- Where a helicopter's landing leg meets its skid, the joint alone would take all the fore-and-aft bending. This part props the corner.
- Datum: the point where the axes of leg and skid cross. Both are 40 mm round steel tubes, and the angle between them on the propped side is 78.7°.
- It meets the skid's axis 140 mm from the datum, and the leg's axis 130 mm from the skid's, measured square to the skid in the plane of the two. That plane leans 25° inward.
- Load: 3.7 kN of drag along the skid in a hard landing; assume this part takes it all.
- Scraped by brush and stones, wet, permanently joined.
- 200 a year.

Between its two meeting points the brace is 173 mm long and stands at 48.7° to the skid. The drag of 3.7 kN therefore puts 3,700 / cos 48.7° = 5.6 kN along it. A 25 x 2 round tube has 144 mm² of section, so the stress is only 39 MPa. The 2 mm wall gives the weld some metal and stands up to knocks.

S355 welds to the skid without trouble; the leg is hardened alloy steel, so that joint needs preheating and slow cooling. Each end is saddled with a 40.1 mm hole saw to sit round its 40 mm neighbour. The two saddles lie at different angles, 48.7° at the skid and 52.6° at the leg, so they are cut in a fixture from one sawn length. Being round and much slimmer than its neighbours, the brace leaves room to weld all round.

CAD program (CadQuery, mm):

```python
"""Foot brace. It runs along z; the origin is where its axis meets the skid's, 140 mm from the brief's datum."""

import math
import cadquery as cq

TRACK = 1560
SKID = (40, 2)
LEG = (40, 3)
ARCH_Z, ARCH_SPAN, FOOT_SPAN, SHOULDER_X = 520, 1380, 1600, 545
BRACE, FOOT_BRACE = (25, 2), (140, 130)  # along the skid, and square to it up the side
HOLE_SAW = {40: 25.4 * (1 + 37 / 64)}

SKID_Z = SKID[0] / 2
SIDE_L = math.hypot(TRACK / 2 - SHOULDER_X, ARCH_Z - SKID_Z)  # skid, legs, rail and braces of a side lie in one plane


def leg_line(up, end):
    """A leg's axis in the plane of its side: along the skid from the middle, and up. end: -1 front, 1 rear."""
    return cq.Vector(end * (FOOT_SPAN / 2 - (FOOT_SPAN - ARCH_SPAN) / 2 * up / SIDE_L), up, 0)


def notch(point, way, d):
    """The cutter that saddles the tube onto one of diameter d."""
    return cq.Workplane(cq.Plane(origin=point, normal=way)).circle(HOLE_SAW[d] / 2).extrude(100, both=True)


size = BRACE
along, rise = FOOT_BRACE

# In the plane of a side: the brace's ends, and the ways of the tubes that it meets
a, skid_way = leg_line(0, -1) + cq.Vector(along, 0, 0), cq.Vector(1, 0, 0)
b, leg_way = leg_line(rise, -1), leg_line(1, -1) - leg_line(0, -1)

# The same ends as the tube sees them, which runs along its own z
place = cq.Plane(origin=a, xDir=(0, 0, 1), normal=b - a)
ends = [
    (place.toLocalCoords(p), place.toLocalCoords(place.origin + way), d)
    for p, way, d in [(a, skid_way, SKID[0]), (b, leg_way, LEG[0])]
]

z0, z1 = 4, round(ends[1][0].z) - 4
result = (
    cq.Workplane("XY", origin=(0, 0, z0))
    .circle(size[0] / 2)
    .circle(size[0] / 2 - size[1])
    .extrude(z1 - z0)
)
for end in ends:
    result = result.cut(notch(*end))
```
